We need the lid for the control box of a portable car-charging cable. It seals the box, carries the controls and takes a 1,000 N footstep. Datum (mm): x from mid-length, y from the front, z from the box's underside.
- Base: outline corners (±49,3), (±52,0), (±96,0), (±107,11), (±134,94), (±112,108), (±55,115); tongue 2.3 inside, ending at z 38 under a 2.5 high gasket; pillars to z 28, with 3.5 screws, at (0,14.5), (0,102), (±88,16), (±112,90).
- Props: 7 mm tubes bored 4, at (62,66) to z 38.5, and under the logic board at (-62,47), (-28.5,58), (17,58).
- Logic board: top z 38.6, screws at (-62,33), (-62,75), (17,33), (17,75).
- Display 12 x 38 at (31.5,54); 12 mm keys at (5,44), (5,64); four 5 mm lamps, 11 apart from (-56,59).
- Face film, 0.5 thick. Under it two clear windows, 20 x 44 and 1 thick, glued in: one over the display, one lying along x over the lamps, its middle at (-39.5,59).
- Trim pegs, 2.6, at (±97.5,45), (±100,90).
- Cable bosses, 32 across, at (±118.4,46,20).
- IP55, -30 to 40 °C; 30,000 a year.

The footstep decides the inside of this lid. Its top is 2.5 mm thick, with ribs 6 mm deep that make the section 8.5 mm deep, but only 7.5 mm under the windows, and spread the load over props and rim. Pads reach down to the props or to the board that lies on them. The one at (62,66) touches its tube on about 16 mm², so 1,000 N on it alone would be 62 MPa, the limit of polycarbonate. The sharing has to be tested.

I mould it in flame-retardant PC, which is tough in the cold and insulates the mains.

A 1.9 mm skirt wraps the base's tongue. Behind it runs a groove with its roof at z 40, which leaves the 2.5 mm gasket 2 mm, a squeeze of 20%. Pillars down to z 28 stop the lid there.

The face has a 0.5 mm recess, so the film lies flush, and openings for display, keys and lamps. Two pockets, 1 mm deeper, take the windows; the top is 1.5 mm thick under them. Round notches in the skirt clear the cable bosses. They are open at the bottom, so the lid draws without slides.

The part in build123d (millimetres):

```python
"""Lid."""

from math import radians, tan
from build123d import *

SLOPE = 0.01  # draft of moulded faces
WALL = 2.5
PILOT = {2.2: 1.9, 2.9: 2.45, 3.5: 3}  # holes for thread-forming screws
ENTRY_ANGLE = 18
ENTRY_Y = 46
ENTRY_BOSS_D = 32
SEAM, TONGUE, DECK, TOP = 20, 38, 45, 50
SKIRT = 1.9
GROOVE = (2.1, 4.3)
GASKET_T = 2.5
GASKET_SQUEEZE = 0.5
BAND_W = 98


def end_wall(y):
    return 107 + (y - 11) * tan(radians(ENTRY_ANGLE))


def mirrored(half):
    return [*half, *((-x, y, r) for x, y, r in reversed(half))]


CASE = mirrored([(BAND_W / 2, 3, 0), (BAND_W / 2 + 3, 0, 0), (96, 0, 9), (end_wall(11), 11, 10), (end_wall(94), 94, 10), (112, 108, 20), (55, 115, 200)])
CASE_TOP = mirrored([(BAND_W / 2, 6, 0), (BAND_W / 2 + 3, 3, 0), (86, 3, 9), (96, 13, 10), (121, 90, 10), (107, 104, 20), (55, 112, 200)])
FRAME = mirrored([(40, 12, 200), (79, 14, 4), (100, 69, 5), (82, 105, 4), (50, 109.5, 200)])
PANEL = mirrored([(36, 19, 200), (72, 21, 2), (92.5, 69, 2), (83, 85, 2), (40, 90.5, 200)])
PANEL_T, PANE_T = 0.5, 1
WINDOW_AT, WINDOW = (31.5, 54), (15, 39)
KEYS = [(5, 44), (5, 64)]
KEY_HOLE = 12.6
LAMPS = [(-56 + 11 * k, 59) for k in range(4)]
LED_D = 5
PANES = [Pos(*WINDOW_AT), Pos((Vector(LAMPS[0]) + Vector(LAMPS[-1])) / 2) * Rot(Z=90)]  # the face panel laps over both
BEZEL_PEGS = [(s * x, y) for s in (1, -1) for x, y in ((97.5, 45), (100, 90))]
CASE_SCREWS = [(0, 14.5), (0, 102), (88, 16), (-88, 16), (112, 90), (-112, 90)]
PILLAR_TOP = 28
BOARD_T = 1.6
POWER_AT = (0, 58, 9)
COLUMNS = [(-62, -11), (-28.5, 0), (17, 0), (62, 8)]
COLUMN_D = 7
LOGIC_AT = (-10, 58, 37)
LOGIC_SCREWS = [(x, y) for x in (-62, 17) for y in (33, 75)]
RIBS_X, RIBS_Y, RIB_T, RIB_H = (-82, -62, -28.5, -6.5, 17, 43, 62, 82), (33, 75), 1.9, 6  # under the lid's top
SHORT_RIBS = [(-100, -6.5, 47), (43, 100, 66)]  # from x, to x, at y
PORTS = [Pos(s * end_wall(ENTRY_Y), ENTRY_Y) * Rot(Z=90 - s * (90 + ENTRY_ANGLE)) for s in (1, -1)]  # supply, vehicle; x points outward
ENTRIES = [port * Pos(0, 0, SEAM) * Rot(Y=90.6) * Pos(0, 0, 0.5) for port in PORTS]


def turned(*profile):
    """A profile of (radius, z) revolved about z."""
    with BuildPart() as solid:
        with BuildSketch(Plane.XZ):
            Polygon(*profile, align=None)
        revolve(axis=Axis.Z)
    return solid.part


def post(d, start, end, slope=SLOPE):
    """A boss or core pin along z, d across at start, which widens toward end by slope."""
    return turned((0, start), (d / 2, start), (d / 2 + abs(end - start) * slope, end), (0, end))


def oblong(x0, y0, x1, y1, r=0):
    return [(x0, y0, r), (x1, y0, r), (x1, y1, r), (x0, y1, r)]


def outline(corners, inset=0):
    """The face inside counter-clockwise corners (x, y, radius), with its edges moved in by inset."""
    points, radii = [], []
    for before, (x, y, r), after in zip(corners[-1:] + corners, corners, corners[1:] + corners):
        a, b = Vector(x - before[0], y - before[1]).normalized(), Vector(after[0] - x, after[1] - y).normalized()
        points.append(Vector(x, y) + Vector(0, 0, 1).cross(a + b) * (inset / (1 + a.dot(b))))
        radii.append(r and r - (inset if a.cross(b).Z > 0 else -inset))
    with BuildSketch() as face:
        Polygon(*points, align=None)
        for point, r in zip(points, radii):
            if r:
                fillet(face.vertices().sort_by_distance(point)[0], r)
    return face.sketch


def tiers(corners, *levels):
    """A drafted or bevelled block through levels of (z, inset), or (z, inset, other corners)."""
    with BuildPart() as block:
        for z, inset, *other in levels:
            with BuildSketch(Plane.XY.offset(z)):
                add(outline(other[0] if other else corners, inset))
        loft(ruled=True)
    return block.part


def drafted(corners, start, end, slope=SLOPE):
    """A rib or pocket with that outline at start, which widens toward end by slope."""
    return tiers(corners, (start, 0), (end, -abs(end - start) * slope))


def entry_notches():
    return [entry * post(ENTRY_BOSS_D + 0.5, -3.5, 3, 0) for entry in ENTRIES]


groove, ceiling, bed = TONGUE + GASKET_T - GASKET_SQUEEZE, TOP - PANEL_T - WALL, TOP - PANEL_T
with BuildPart() as lid:
    add(tiers(CASE, (SEAM, 0), (DECK - 4, 0.25), (DECK, 0, CASE_TOP)))
    add(tiers(FRAME, (DECK, 0), (TOP - 1, 0.1), (TOP, 1)))
    with Locations((0, FRAME[4][1])), GridLocations(22.5, 0, 4, 1):  # grip notches
        add(drafted(oblong(-2, -2.5, 2, 2), TOP - 1.5, TOP, 0.3), mode=Mode.SUBTRACT)
    add(tiers(CASE, (SEAM, SKIRT), (groove, GROOVE[0])), mode=Mode.SUBTRACT)
    add(tiers(CASE, (TONGUE - 1, GROOVE[1] + 0.05), (groove, GROOVE[1])))  # inner wall of the gasket's groove
    add(tiers(CASE, (TONGUE - 1, 6.1), (groove - 0.5, 6.15), (DECK - WALL, 4.5, CASE_TOP)), mode=Mode.SUBTRACT)
    add(tiers(FRAME, (groove, WALL), (ceiling, WALL + 0.1)), mode=Mode.SUBTRACT)
    add(entry_notches(), mode=Mode.SUBTRACT)
    add(tiers(PANEL, (bed, -0.2), (TOP, -0.2)), mode=Mode.SUBTRACT)
    with Locations(CASE_SCREWS):
        add(post(7.4, PILLAR_TOP, DECK - 1))
    with BuildPart():  # ribs, pads over the columns and the two middle bosses, inside the raised frame
        for x in RIBS_X:
            add(drafted(oblong(x - RIB_T / 2, 0, x + RIB_T / 2, 115), ceiling - RIB_H, ceiling + 1))
        for x0, x1, y in (*((-105, 105, y) for y in RIBS_Y), *SHORT_RIBS):
            add(drafted(oblong(x0, y - RIB_T / 2, x1, y + RIB_T / 2), ceiling - RIB_H, ceiling + 1))
        with Locations(POWER_AT[:2]), Locations(COLUMNS):
            add(drafted(oblong(-2.2, -COLUMN_D / 2, 2.2, COLUMN_D / 2, 1.5), LOGIC_AT[2] + BOARD_T, ceiling + 1))
            add(post(2.2, LOGIC_AT[2] + BOARD_T, ceiling, -SLOPE), mode=Mode.SUBTRACT)
        with Locations(CASE_SCREWS[:2]):
            add(post(7.4, PILLAR_TOP, ceiling + 1))
        add(tiers(FRAME, (PILLAR_TOP, 1), (TOP, 1)), mode=Mode.INTERSECT)
    for places, end in ((CASE_SCREWS[:2], ceiling + 0.5), (CASE_SCREWS[2:], DECK - 2)):
        with Locations(places):
            add(post(PILOT[3.5], PILLAR_TOP, end, -SLOPE), mode=Mode.SUBTRACT)
    with Locations(LOGIC_SCREWS):
        add(post(6.4, LOGIC_AT[2] + BOARD_T, ceiling))
        add(post(PILOT[2.9], LOGIC_AT[2] + BOARD_T, ceiling + 1, -SLOPE), mode=Mode.SUBTRACT)
    with Locations(BEZEL_PEGS):
        add(post(6.4, DECK - 6, DECK - 1))
        add(post(2.9, DECK, DECK - 4.5, 0), mode=Mode.SUBTRACT)
    with BuildSketch(Plane.XY.offset(bed)):
        with Locations(WINDOW_AT):
            RectangleRounded(*WINDOW, 1)
        with Locations(KEYS):
            Circle(KEY_HOLE / 2)
        with Locations(LAMPS):
            Circle(LED_D / 2 + 0.3)
    extrude(amount=-WALL, mode=Mode.SUBTRACT)
    with BuildSketch(Plane.XY.offset(bed)), Locations(PANES):
        RectangleRounded(WINDOW[0] + 5.4, WINDOW[1] + 5.4, 2.2)
    extrude(amount=-PANE_T, mode=Mode.SUBTRACT)

result = lid.part
```
